A square open frame, 254 mm on each side, holds users' circuit boards in a vacuum chamber. This is its right-hand side.

Datum: the frame's centre, on the front face.
- Boards bear on the front and are screwed with M4 at x = 114.3, y = 0, −44.45 and ±101.6. A 6.35 mm pin at y = 50.8 locates them. It is pressed in 12 mm deep.
- Top and bottom bars: 25.4 mm wide; their ends are 6.35 mm thick, and their backs lie 19 mm behind the front.
- Guide rods with M5 threads in their ends stand behind the bars at (114.3, ±114.3).
- The corners must go back together square after dismantling.
- Boards weigh up to 2 kg. One upright is needed.

A 2 kg board hardly loads the bar; its joints and threads set its size. It is milled from 6061 flat bar, 254 × 25.4 × 19 mm. That depth holds the 12 mm pin and brings its back level with the bars.

Each end has a lap 25.4 mm square and 6.35 mm deep at the back, which takes the bar's end flush. One M5 screw from the front runs through upright and bar into the rod, and clamps all three. Its head is sunk 5.4 mm, clear of the board. A 3 mm dowel in each lap holds the bar's edge against the lap's shoulder. The dowel alone would be a pivot; with the shoulder it keeps the corner square.

The M4 threads at y = 0 and −44.45 go right through. Those at ±101.6 lie on the edge of the laps, so they are blind, 8 mm deep, and stay clear of the bars. The pin's hole is 6.35 mm, for a slightly larger pressed root.

The model, in CadQuery:

```python
"""Right upright."""

import cadquery as cq

CLEAR = {3: 3.4, 4: 4.5, 5: 5.5, 6: 6.6}  # ISO 273, medium
COUNTERBORE = {3: 6.5, 4: 8, 5: 10, 6: 11}
SUNK = 0.4  # a counterbored head lies this far under the face
TIGHT = 0.02
FRAME_S = 254
BAR_W = 25.4
UPRIGHT_T = 19
LAP_T = 6.35
ROD_PITCH = (FRAME_S - BAR_W) / 2
BOARD_HOLES_THROUGH, BOARD_HOLES_BLIND = (0, -44.45), (101.6, -101.6)  # M4, for the user's board
PIN_Y = 50.8
PIN_D = 6.35
LAP_DOWEL = (8, 7)
LAP_DOWEL_D = 3
UP = (True, True, False)

x = ROD_PITCH
top = cq.Workplane("XY", origin=(x, 0, 0))
bottom = top.workplane(offset=-UPRIGHT_T)
rods = [(0, ROD_PITCH), (0, -ROD_PITCH)]

laps = bottom.pushPoints(rods).box(BAR_W, BAR_W, LAP_T, centered=UP)  # laps for the bars
lap_dowels = (
    bottom.workplane(offset=LAP_T)
    .pushPoints([(-LAP_DOWEL[0], y) for y in (ROD_PITCH + LAP_DOWEL[1], -ROD_PITCH - LAP_DOWEL[1])])
    .circle((LAP_DOWEL_D - TIGHT) / 2)
    .extrude(5)
)

# Threads are plain, at their major diameter.
bar = (
    bottom.box(BAR_W, FRAME_S, UPRIGHT_T, centered=UP)
    .cut(laps)
    .cut(lap_dowels)
    .copyWorkplane(top)
    .pushPoints(rods)
    .cboreHole(CLEAR[5], COUNTERBORE[5], 5 + SUNK)
    .pushPoints([(0, y) for y in BOARD_HOLES_THROUGH])
    .hole(4)
    .pushPoints([(0, y) for y in BOARD_HOLES_BLIND])
    .hole(4, 8)
    .pushPoints([(0, PIN_Y)])
    .hole(PIN_D)
)

result = bar
```
